Two servos turn a drone's wings through gears. This part holds both on the hub's base; ten a year.

Datum: centre of the base's top, Z up. Everything repeats half a turn about Z.
- Servo: 35 × 15 × 29 mm, lying flat. Output axis along +X at Y 8.5, Z 9.8. Case from X −5 to 24, Y 1 to 36. Its tabs seat against a face at X 15, with 3 mm holes at Y −2.5 and 39.5. It warms up and needs air on both broad faces.
- Pinion: 22 mm across, X 24.5 to 30.5. Loose leads hang nearby. Tooth force 44 N, peak 78 N.
- Base: 32 mm deep in Y, free out to X 23.5, with M2 threads at (14, −11) and (20, −11), and a key 2 mm wide and 1.2 mm high along X 9. Shims, 0.3 mm nominal, lie between.
- A receiver, 22 × 44 mm, lies along Y above the servos, clear of them.

The gears' centre distance depends on this part, so the servos need firm seats at a set height. I print it in PETG on its floor, at 60% fill.

The floor is 2 mm thick, which puts the servo axes at 9.8 mm over 0.3 mm shims. It is open under each case except for ledges 3 mm wide. Air reaches the lower face freely from Y 16 to 33, past the base's edge; nearer in, the base lies 2.3 mm below the case. Each servo sits between two posts, 9.5 mm deep along X and 7 mm wide, whose faces at X 15 take the tabs. Pilots of 2.3 mm suit 2.9 mm tapping screws. The posts take the tooth force's reaction.

Two seats rise to 17.8 mm, 0.5 mm above the cases, and carry the receiver clear of them. Walls 1.6 mm thick stand before and behind each pinion to keep leads out of the teeth. From X 23 outward they rise to 21 mm, because the pinions rise to 20.8 mm: walls of 10.5 mm would let a lead reach the upper teeth and jam a wing. Further in they stay low, under the receiver. The wall along each case stays low too, so that the receiver's leads can cross it. Grooves 2.4 mm wide drop over the base's keys, and four 2.4 mm holes pass the M2 screws.

CAD program (build123d, mm):

```python
"""Servo tray. Each servo rests on ledges between two posts, over an opening in the floor.
The origin is on the wings' pivot line, 36.5 mm above the centre of the base's top."""

import math
from build123d import *

MODULE = 1
WHEEL_TEETH, PINION_TEETH = 36, 20
CENTRES = MODULE * (WHEEL_TEETH + PINION_TEETH) / 2
GEAR_X = 24.5
SERVO_Y = 8.5                       # the two are staggered
SERVO_Z = -math.sqrt(CENTRES ** 2 - SERVO_Y ** 2)
SERVO_TOP = GEAR_X - 0.5
SERVO_L = 35
SERVO_T = 15
SERVO_END = 7.5
SERVO_MID = SERVO_Y - SERVO_END + SERVO_L / 2
TAB_X = SERVO_TOP - 9
TAB_PITCH = 42
TAB_YS = (SERVO_MID - TAB_PITCH / 2, SERVO_MID + TAB_PITCH / 2)
FRAME_D = 32
BASE_TOP = -36.5
KEY_X, KEY_W, KEY_H = 9, 2, 1.2                                             # locates the servo tray
SHIM_T = 0.3
TRAY_UNDER, TRAY_TOP = BASE_TOP + SHIM_T, SERVO_Z - SERVO_T / 2
TRAY_X, TRAY_Y, TRAY_WALL, TRAY_RIM = 31.5, 26, 1.6, -26
TRAY_CORE_X, TRAY_LEDGE, GUARD_Y, CASE_PLAY = 23, 3, 20.5, 0.2
GUARD_TOP = BASE_TOP + 21           # just above the pinions' teeth
POST_L, POST_W, POST_H, POST_PILOT = 9.5, 7, 12, 2.3
SEAT_W, SEAT_L, SEAT_TOP = 5.5, 18, SERVO_Z + SERVO_T / 2 + 0.5             # two seats hold the receiver off the servos
TRAY_SCREWS = ((14, -11), (20, -11), (-14, 11), (-20, 11))                  # a driver passes beside the receiver
TRAY_RIB_XS = (9, 13, 18)
M2_CLEAR = 2.4
UP = (Align.CENTER, Align.CENTER, Align.MIN)


def cuboid(xs, ys, zs):
    (x0, x1), (y0, y1), (z0, z1) = sorted(xs), sorted(ys), sorted(zs)
    return Solid.make_box(x1 - x0, y1 - y0, z1 - z0, Plane((x0, y0, z0)))


near, far = SERVO_Y - SERVO_END - CASE_PLAY, SERVO_Y - SERVO_END + SERVO_L + CASE_PLAY
post_xs = (TAB_X - POST_L, TAB_X)
foot, back = post_xs[0], post_xs[0] + TRAY_WALL                         # the fence behind a servo's foot
guard = (GUARD_Y, GUARD_Y + TRAY_WALL)
with BuildPart() as tray:
    for turn in (1, -1):
        lump = lambda xs, ys, top, mode=Mode.ADD: add(cuboid([turn * x for x in xs], [turn * y for y in ys], (TRAY_UNDER, top)), mode=mode)
        lump((0, TRAY_CORE_X), (-TRAY_Y, far), TRAY_TOP)
        lump((0, -back), (0, far), TRAY_TOP)
        lump(post_xs, (near - POST_W, near), TRAY_TOP + POST_H)
        lump(post_xs, (far, far + POST_W), TRAY_TOP + POST_H)
        lump((foot, foot + SEAT_W), (-SEAT_L, near), SEAT_TOP)
        lump((-foot, -back), (0, far), TRAY_RIM)
        lump((-back, foot), (far, far + TRAY_WALL), TRAY_RIM)
        lump((TRAY_CORE_X, TRAY_X), guard, GUARD_TOP)                    # guards behind and before the pinion
        lump((TRAY_CORE_X, TRAY_CORE_X + TRAY_WALL), (GUARD_Y, far), TRAY_RIM)      # low, for leads to cross
        lump((back, TRAY_X), [-y for y in guard], TRAY_RIM)             # low under the receiver
        lump((TRAY_CORE_X, TRAY_X), [-y for y in guard], GUARD_TOP)
        for x in TRAY_RIB_XS:
            lump((x, x + TRAY_WALL), (-guard[1], -TRAY_Y), TRAY_RIM)
    for turn in (1, -1):
        lump((TRAY_LEDGE - foot, TRAY_CORE_X - TRAY_LEDGE), (near + TRAY_LEDGE, far - TRAY_LEDGE), TRAY_TOP, Mode.SUBTRACT)
        with Locations(*[Plane.YZ.offset(turn * TAB_X) * Pos(turn * y, SERVO_Z) for y in TAB_YS]):
            Hole(POST_PILOT / 2, POST_L - 1.2)
        with Locations((turn * KEY_X, 0, TRAY_UNDER)):
            Box(KEY_W + 0.4, FRAME_D + 0.2, KEY_H, align=UP, mode=Mode.SUBTRACT)
    with Locations(*TRAY_SCREWS):
        Hole(M2_CLEAR / 2, -2 * TRAY_UNDER)

result = tray.part
```
